- Visible ring between a robot's skirt and its chest shell. It keeps the skirt's two halves together at the top and locates the chest.
- Datum: floor; vertical body axis.
- Both shells are 3 mm thick with the same oval outside: 126 mm to each side, 118 mm ahead, 110 mm behind (exponent 2.1). Ahead of and behind the axis their sides lean in by 1.5°, the mould's draft.
- Below its top edge the skirt widens: over 8 mm by 0.9 mm ahead, 0.6 mm behind and 0.4 mm to each side.
- The skirt's top edge stands at 817 mm and may rise or sink by 3 mm; it mustn't be clamped.
- The chest's lower edge is at 843.5 mm.
- A steel plate, 204 mm across, top at 824 mm, has four M4 threads: 25 mm to each side, 86 mm ahead and behind.
- Only hands leaning on the shells load it.
- Painted; wiped clean; 150 a year.

The groove below, the spigot above and the inward flanges would leave a mould straight up and down, but the hollow behind the face opens inward and would need moving cores. For 150 rings a year, PA12 printing gives all of them in one piece without a tool.

The skirt enters an 8 mm deep groove by 5 mm, which leaves 3 mm to rise. At the skirt's edge the groove has 1.5 mm of play outside the shell and 0.6 mm inside, to hold the halves together but let them slide. Ahead, the skirt widens by 0.9 mm over 8 mm: when it has risen by 3 mm, 0.6 mm is left at the groove's mouth. With 1 mm of play outside, only about 0.1 mm would be left there, which paint and the print's scatter would use up, so the skirt could jam. Above, a 10 mm spigot fits the chest with the same 0.6 mm.

The band stands 3 mm proud of both shells, so small mismatches between them don't show as a step, and the groove's outer lip is 1.5 mm thick. It is hollow behind its face, with 2 mm walls, which saves powder. Flanges 5 mm thick at front and rear lie on the steel plate and take four M4 screws.

The model, in build123d:

```python
"""Waist band. Its groove holds the skirt's halves together and leaves them free in height; its upper spigot locates the chest.
The floor is z = 0, the body axis stands at y = 45, and the robot faces -y."""

import math
from bisect import bisect
from itertools import accumulate
from build123d import *

DOWN = (0, 0, -1)
UP = (0, 0, 1)
BACK = (0, 1, 0)
HANGING = (Align.CENTER, Align.CENTER, Align.MAX)
CLEAR = {2: 2.4, 2.5: 2.9, 3: 3.4, 4: 4.5, 5: 5.5, 6: 6.6, 8: 9}  # ISO 273 clearance holes


def grid(xs, ys):
    return [(x, y) for x in xs for y in ys]


def corners(dx, dy, x=0, y=0):
    return grid((x - dx / 2, x + dx / 2), (y - dy / 2, y + dy / 2))


AXIS_Y = 45  # the body axis
WALL = 3
BAND_LOW, BAND_TOP, BAND_SPIGOT, BAND_PROUD = 812, 843, 10, 3
BAND_WALL = 2
BAND_GROOVE = (1.5, 8)  # play outside the skirt, which widens below its edge; depth
SPIGOT_PLAY = 0.6
WAIST = (126, -73, 155, 2.1)
FRAME_T = 4
WAIST_Z = 820
WAIST_TOP = WAIST_Z + FRAME_T
BAND_SCREWS = corners(50, 172, 0, AXIS_Y)
UPRIGHT = Plane((0, 0, 0), x_dir=UP, z_dir=BACK)


def aim(at, way):
    """The place of a screw or hole that starts at this point and runs along way."""
    return Location(Plane(at, z_dir=-Vector(way)))


def on_z(points, z):
    return [(x, y, z) for x, y in points]


def drill(d, spots, depth, way=DOWN):
    with Locations(*[aim(p, way) for p in spots]):
        Cylinder(d / 2, depth, align=HANGING, mode=Mode.SUBTRACT)


def section(x, y0, y1, z0, z1, n, mid, slope, side, spans=12):
    """The outline across X at x: y0 to y1 wide at height mid, z0 to z1 high. n: 2 an ellipse, 3 full, 6 nearly square; (above, below) if they differ. Both halves lean in from mid by slope, the draft."""
    y, half, edges = (y0 + y1) / 2, (y1 - y0) / 2, []
    for high, power in zip((z1 - mid, z0 - mid), n if isinstance(n, tuple) else (n, n)):
        if abs(high) < 1e-6:
            edges.append(Edge.make_line((x, y1, mid), (x, y0, mid)))
            continue
        lean = min(slope * abs(high), 0.6 * half)
        turns = [k * math.pi / 400 for k in range(401)]
        rise = [abs(math.sin(t)) ** (2 / power) if 0 < k < 400 else 0 for k, t in enumerate(turns)]
        fine = [Vector(x, y + (half - lean * r) * math.copysign(abs(math.cos(t)) ** (2 / power), math.cos(t)), mid + high * r) for t, r in zip(turns, rise)]
        run = [0, *accumulate((b - a).length for a, b in zip(fine, fine[1:]))]
        spots = [(bisect(run, s := run[-1] * k / spans) - 1, s) for k in range(1, spans)]
        points = [fine[0], *(fine[i] + (fine[i + 1] - fine[i]) * ((s - run[i]) / (run[i + 1] - run[i])) for i, s in spots), fine[-1]]
        ways = [Vector(0, -lean, way * high).normalized() * (run[-1] / spans) for way in (1, -1)]
        edges.append(Edge.make_spline(points, ways, parameters=list(range(spans + 1)), scale=False))
    return Wire([edges[side < 0], Edge.make_line((x, y0, mid), (x, y1, mid))] if side else edges)


def waist_outline(z, inset):
    w, front, rear, n = WAIST
    return Face(UPRIGHT * section(z, inset - w, w - inset, front + inset, rear - inset, n, AXIS_Y, math.tan(math.radians(1.5)), 0))


(flank, deep), spigot = BAND_GROOVE, WALL + SPIGOT_PLAY
layer = lambda inset, low, top, mode=Mode.ADD: extrude(waist_outline(low, inset), top - low, UP, mode=mode)
with BuildPart() as part:
    layer(-BAND_PROUD, BAND_LOW, BAND_TOP)
    layer(-flank, BAND_LOW, BAND_LOW + deep, Mode.SUBTRACT)
    layer(spigot, BAND_LOW - BAND_SPIGOT, BAND_TOP + BAND_SPIGOT)
    layer(spigot + BAND_WALL, BAND_LOW - BAND_SPIGOT, BAND_TOP + BAND_SPIGOT, Mode.SUBTRACT)
    layer(BAND_WALL - BAND_PROUD, BAND_LOW + deep + BAND_WALL, BAND_TOP - BAND_WALL, Mode.SUBTRACT)
    with BuildSketch(Plane.XY.offset(WAIST_TOP)):
        add(waist_outline(0, BAND_WALL / 2 - BAND_PROUD))
        with Locations((0, AXIS_Y)):
            RectangleRounded(280, 152, 10, mode=Mode.SUBTRACT)
    extrude(amount=5, dir=UP)
    drill(CLEAR[4], on_z(BAND_SCREWS, WAIST_TOP), 5, UP)

result = part.part
```
